A flooded pool robot needs lift high up on each side, so that it stays upright and is light to haul. Design the float for one side; 6,000 a year.
- It stands on a shelf at z 209 (z from the floor, x from the robot's middle, y forward).
- Two pegs at x 202, y ±70, 14 mm across at the shelf and 13.3 mm at their tips, 20 mm high, with a cove of 0.8 mm round their feet, are the only fixing.
- Free room: x 173 to 238, y -180 to 195. Headroom over the shelf, out to x 228, is 68 mm back from y 30, 58 mm at y 100 and 42 mm at y 160; at x 238 it is about 8 mm less.
- Net lift at least 7 N, also after long spells at 5 m depth.
- Chlorinated water up to 35 °C.

Lift means volume, so I fill the room with a plain block: 56 mm wide, 320 mm long and 56 mm high. The roof falls toward the front, so the top is cut off on a slope from about y 98 to the front end. What remains is about 0.92 litres, or 9 N of buoyancy. Foam of 100 kg/m³ would take 0.9 N of that.

A hollow moulded float would lose everything through one leak. Rigid closed-cell foam has no seam to fail, and it must bear half a bar without shrinking. It is pressed to shape in a mould, with 2° of draft on its sides.

Two holes, 13.6 mm at the mouth and 22 mm deep, taper with the pegs and are about 0.4 mm tighter all the way down. The block is pushed on and stays without screws or glue. The coves round the pegs' feet dent the edges of the holes, or hold the block up to 0.8 mm off the shelf; the headroom allows that.

The part in CadQuery (millimetres):

```python
"""Inner float. Its origin lies on the shelf, midway between the pegs: x 202, y 0, z 209 in the robot."""

import cadquery as cq

DRAFT = 1
SIDES = (-1, 1)
FLOAT_PEGS = (202, 70)

ACROSS = "YZ"  # corners are (y, z), heights are x

foam = (
    cq.Workplane("XY")
    .sketch()
    .rect(56, 320)
    .vertices()
    .fillet(10)
    .finalize()
    .extrude(56, taper=2)
)
foam = foam.cut(
    cq.Workplane(ACROSS)
    .polyline([(95, 57), (165, 34), (165, 57)])
    .close()
    .extrude(40, both=True)
)
foam = foam.cut(
    cq.Workplane("XY")
    .pushPoints([(0, s * FLOAT_PEGS[1]) for s in SIDES])
    .circle(13.6 / 2)
    .extrude(22, taper=DRAFT)
)

result = foam
```
